This shell stands at the rear of a drink dispenser, carries eight valves and a sign, and hides the lines.

Datum: midway between the front foot nuts, on the bezel; x right, y rearward, z up.
- M6 nuts: x ±280, y 0 and 62, under 23 mm wide clamping bars. An M4 clip screw enters at x 280, y 31.
- Valve plate: rear face at y −15, M4 screws at x ±272, z 335 and 371. Its own 8 mm nuts project at x ±266.5, z 414.
- Top cap: inside 588 mm wide, y −16.6 to 65.7, underside z 463.8; M4 side screws at y 23.5, z 456.5.
- At y 35, z 78: key switch (19 mm, two flats) on the right, 20 mm plug on the left.
- The bezel is flat to y 93.
- A sliding lid stops against the front.
- Pull: 250 N at the top.
- Splashed and wiped daily; 3,000 a year.

The valve plate bridges the open front, so the shell needs only a back and two sides, folded from one 1.2 mm sheet of 304. Laser and press brake make it without special tools.

The pull gives 250 × 0.465 = 116 N·m, or 940 N on a bolt with 62 mm between the rows. The 28 mm feet turn inward under the clamping bars, which spread that force.

The back leans forward 3.4°: the shell is 107 mm deep at the foot, round the rear bolts, and about 80 mm at the top, inside the cap. It is 587 mm wide, which leaves 0.5 mm a side in the cap; at 588 mm, just as wide as the cap's inside, nothing would be left for folding errors. The holes in feet and flanges keep the brief's x. The feet's bends begin at x ±291.1, but the clamping bars reach ±291.5, so I ask the bars' designer for a 0.5 mm chamfer along their lower outer edge, to let them lie flat.

Front flanges, also 28 mm wide, take the valve plate's screws in self-clinching nuts and stop the lid. Above z 406 they narrow to 22 mm to clear the plate's outer nuts.

The bends at the rear feet need corner reliefs 10 mm high. I expect the sheet to yield locally there at the full 250 N; that remains a weak spot.

The part in CadQuery (millimetres):

```python
"""Tower. The brief's datum lies at (0, 218, 579) here; the axes run the same way."""

import cadquery as cq

DECK = 579
THIN = 1.2
TOWER_BOLTS = [(x, y) for x in (-280, 280) for y in (218, 280)]
CORD_CLIP_AT = (280, 249)
CLINCH = {4: (5.4, 7.9, 2), 6: (8.7, 11, 4)}  # hole, body and height of the self-clinching nuts M4 and M6
BEZEL = 320
# TOWER is half the width, and leaves 0.5 mm a side in the cap
TOWER, TOWER_FRONT, TOWER_BACK, TOWER_LEAN, TOWER_TOP, FLANGE = 293.5, 203, 310, 3.4, 1044, 28
PLUG_AT = (253, 657)
CAP_SCREW_Z = 1035.5
MOUNT_SCREWS = [(x, z) for x in (-272, 272) for z in (914, 950)]
SIGN_Y = 241.5
VALVE_Z = 975

top, bend = TOWER_TOP - 2 * THIN - 0.1, 2 * THIN


def prism(xs, ys, z0, z1):
    """A block over the spans xs and ys, from z0 to z1."""
    return cq.Workplane(origin=(xs[0], ys[0], z0)).box(xs[1] - xs[0], ys[1] - ys[0], z1 - z0, centered=False)


def folded(workplane, low, length):
    """A flange of sheet, bent inwards from the tower's side, with its outer face at low."""
    return (
        workplane.moveTo(TOWER, low + 10)
        .lineTo(TOWER, low + bend)
        .tangentArcPoint((TOWER - bend, low), relative=False)
        .lineTo(TOWER - FLANGE, low)
        .lineTo(TOWER - FLANGE, low + THIN)
        .lineTo(TOWER - bend, low + THIN)
        .tangentArcPoint((TOWER - THIN, low + bend), relative=False)
        .lineTo(TOWER - THIN, low + 10)
        .close()
        .extrude(length)
    )


def trough(width, depth, radius):
    """An upright block with its two back edges rounded."""
    return (
        cq.Workplane(origin=(0, -130, -20))
        .box(width, depth, 520, centered=(True, False, False))
        .edges("|Z and >Y")
        .fillet(radius)
    )


flanges = (
    folded(cq.Workplane("XY", origin=(0, 0, DECK + bend)), TOWER_FRONT, top - DECK - bend)
    .cut(prism((0, TOWER - FLANGE + 6), (0, TOWER_BACK), VALVE_Z + 10, TOWER_TOP))  # clears the outer valves' nuts
    .union(folded(cq.Workplane("XZ", origin=(0, TOWER_BACK - 5, 0)), DECK, TOWER_BACK - TOWER_FRONT - 10))
)

# the sides and the leaning back
tower = (
    trough(2 * TOWER, 130 + THIN / 2, bend)
    .cut(trough(2 * (TOWER - THIN), 130 - THIN / 2, THIN))
    .rotate((0, 0, 0), (1, 0, 0), TOWER_LEAN)
    .translate((0, TOWER_BACK - THIN / 2, DECK))
    .intersect(prism((-BEZEL, BEZEL), (TOWER_FRONT + 5, BEZEL), DECK + bend, top))
)
for x in (-TOWER, TOWER):
    # the punch ends above the feet
    tower = tower.cut(prism((x - 5, x + 5), (TOWER_BACK - 5, TOWER_BACK + 5), DECK, DECK + 10))
tower = tower.union(flanges).union(flanges.mirror("YZ"))

# double-D hole of a 19 mm key switch
key_switch = (
    cq.Workplane("YZ", origin=(0, *PLUG_AT))
    .circle(9.6)
    .extrude(BEZEL, both=True)
    .intersect(cq.Workplane("YZ", origin=(0, *PLUG_AT)).rect(16.2, 20).extrude(BEZEL, both=True))
)
cap_screws = (
    cq.Workplane("YZ", origin=(0, SIGN_Y, CAP_SCREW_Z)).circle(CLINCH[4][0] / 2).extrude(BEZEL, both=True)
)
plug = cq.Workplane("YZ", origin=(-TOWER, *PLUG_AT)).circle(10).extrude(2)  # plugged
mount_screws = (
    cq.Workplane("XZ", origin=(0, TOWER_FRONT, 0))
    .pushPoints(MOUNT_SCREWS)
    .circle(CLINCH[4][0] / 2)
    .extrude(-2)
)
bolts = (
    cq.Workplane("XY", origin=(0, 0, DECK))
    .pushPoints([*TOWER_BOLTS, CORD_CLIP_AT])
    .circle(3.3)
    .extrude(2)
)

result = tower.cut(key_switch).cut(cap_screws).cut(plug).cut(mount_screws).cut(bolts)
```
